In a two-finger gripper, this slide turns a pinion's rotation into finger travel of 40 mm. The pinion has module 1 and a 9 mm pitch radius; its axis is the datum across. The slide runs in an aluminium channel, 80 mm long and 10 high, whose side wall is 28 mm from that axis. A groove 8 wide and 3 deep runs in the roof along the wall. A 4 mm cover closes the channel below, with an 11 mm slot centred at 17 mm; there a fixed 3 mm pin rises 2 mm to limit the travel. The finger hangs 9 mm below the channel, with a groove 10 wide and 2 deep and two M4 screws 9 mm apart. It presses with 83 N at the motor's rated torque and up to 167 N at its peak, as far as 104 mm from the rack. Each gripper has two, so 40 a year.

Rack, guide and finger mount are one piece, so no joint between them can work loose. Quenched and tempered 42CrMo4 suits the teeth; body and rack are both milled.

The bar is 69 mm long and 9.9 high, with 0.05 mm of play above and below. A tongue 7.9 mm wide rises 2.7 mm into the roof's groove. It takes the twist from the far-out finger. Even at full opening 48 mm of the slide is still guided.

A post, 9.95 mm wide, passes the cover's slot and enters the finger's groove by 2 mm, so the groove takes the twist, and the two M4 screws mainly clamp. A slot in the underside, 43 mm long and 2.5 deep, runs over the 3 mm pin: 43 − 3 = 40 mm of travel.

The model, in build123d:

```python
"""Jaw. Drawn where it stands with the fingers shut."""

from math import pi, radians, tan
from build123d import *

class Sizes:
    """Named sizes that belong together."""

    def __init__(self, **sizes):
        self.__dict__.update(sizes)


GRIP = (120, 80, 112)
MODULE, TEETH, RACK_H, RACK_X, TONGUE, RACK_Y = 1, 18, 10, 28, (8, 3), (-21, 48)
PITCH_R = MODULE * TEETH / 2
JAW_X, JAW_SCREWS, JAW_STROKE, JAW_OPEN, STOP_Y, STOP_DEPTH, SLIDE = 17, (-16, -7), 40, 5, 3, 2.5, 0.05
POST_W, POST_SUNK = 10, 2  # each jaw's post stands in a groove of its finger
FINGER_Z = 121
PITCH = {3: 0.5, 4: 0.7, 5: 0.8, 6: 1, 8: 1.25, 12: 1.75, 16: 1.5, 20: 1.5}  # M16 and M20 as on cable glands
TAP_DRILL = {3: 2.5, 4: 3.3, 5: 4.2, 6: 5, 8: 6.8, 12: 10.2, 16: 14.5, 20: 18.5}
POINT = 0.5 / tan(radians(59))  # height of a drill's point for each mm across
Z = Vector(0, 0, 1)
CUT = Mode.SUBTRACT
BOTH = (-1, 1)


def outline(points, plane=Plane.XY):
    """A closed sketch through (u, v) corners; (u, v, r) rounds that corner."""
    corners = [p[:2] for p in points]
    clockwise = sum(a[0] * b[1] - a[1] * b[0] for a, b in zip(corners, corners[1:] + corners[:1])) < 0
    with BuildSketch(plane) as sketch:
        Polygon(*(corners[::-1] if clockwise else corners), align=None)
        for u, v, r in (p for p in points if len(p) == 3):
            fillet(sketch.vertices().sort_by_distance((u, v, 0))[0], r)
    return sketch.sketch


def hole(at, way, d, depth, kind="drill", through=True, sink=0, bore=None):
    """kind: drill, ream or tap; sink: a countersink's diameter; bore: a counterbore's diameter and depth."""
    return Sizes(at=Vector(at), way=Vector(way), d=d, depth=depth, kind=kind, through=through, sink=sink, bore=bore)


def tapped(at, way, m, depth, through=False):
    return hole(at, way, m, depth, "tap", through)


def pilot_of(h):
    """Diameter and depth of the drill that goes ahead of a tap or reamer."""
    if h.kind == "tap":
        return TAP_DRILL[h.d], h.depth + (0 if h.through else 3 * PITCH[h.d])
    if h.kind == "ream":
        return round(h.d - (0.1 if h.d <= 6 else 0.2 if h.d <= 13 else 0.5), 1), h.depth + (0 if h.through else 0.6)
    return h.d, h.depth


def drill(holes):
    """Cuts the holes in the piece that is being built."""
    tools = []
    for h in holes:
        d, depth = pilot_of(h)
        top = h.sink or (h.bore[0] if h.bore else h.d)
        mouth = [(top, 0), (h.d, (top - h.d) / 2)] if h.sink else [h.bore, (h.d, h.bore[1])] if h.bore else []
        tip = [(d, h.depth), (d, depth)] if depth > h.depth else []
        over = 1 if h.sink else 0.01
        corners = [(0, -over), (top + 2 * bool(h.sink), -over), *mouth, (h.d, h.depth), *tip, (0, depth + (0 if h.through else POINT * d))]
        face = Face(Wire.make_polygon([(across / 2, 0, z) for across, z in corners]))
        tools.append(Plane(h.at, z_dir=h.way).location * Solid.revolve(face, 360, Axis.Z))
    add(tools, mode=CUT)


def block(x, y, z, mode=Mode.ADD):
    """A box; each size is (from, to), or a width about 0."""
    spans = [s if isinstance(s, tuple) else (-s / 2, s / 2) for s in (x, y, z)]
    with Locations(tuple(sum(s) / 2 for s in spans)):
        Box(*(abs(b - a) for a, b in spans), mode=mode)


CHANNEL_Z = RACK_H - GRIP[2]
JAW_HOLES = [tapped((JAW_X, y, -FINGER_Z - POST_SUNK), Z, 4, 9.5) for y in JAW_SCREWS]
BACKLASH = 0.08
RACK_GAPS = [JAW_OPEN + k * pi * MODULE for k in range(-4, 14)]

low, top, out = SLIDE - GRIP[2], CHANNEL_Z - SLIDE, RACK_X - SLIDE
tongue, flank, half = RACK_X - TONGUE[0] + SLIDE, tan(radians(20)), pi * MODULE / 4 + BACKLASH / 2
with BuildPart() as part:
    block((PITCH_R - MODULE, out), RACK_Y, (low, top))
    block((tongue, out), RACK_Y, (top, top + TONGUE[1] - 0.3))
    block(tuple(JAW_X + s * (POST_W - SLIDE) / 2 for s in BOTH), (RACK_Y[0], -2.5), (-FINGER_Z - POST_SUNK, low))
    with BuildSketch(Plane.XY.offset(low)):
        with Locations((JAW_X, STOP_Y + JAW_STROKE / 2)):
            SlotOverall(JAW_STROKE + 3, 3.6, rotation=90)
    extrude(amount=STOP_DEPTH, mode=CUT)
    for y in RACK_GAPS:
        gap = [(PITCH_R + depth, y + s * (half - depth * flank)) for s, depth in ((-1, -1.25 * MODULE), (-1, 1.25 * MODULE), (1, 1.25 * MODULE), (1, -1.25 * MODULE))]
        extrude(outline(gap, Plane.XY.offset(low)), RACK_H, mode=CUT)
    drill(JAW_HOLES)

result = part.part
```
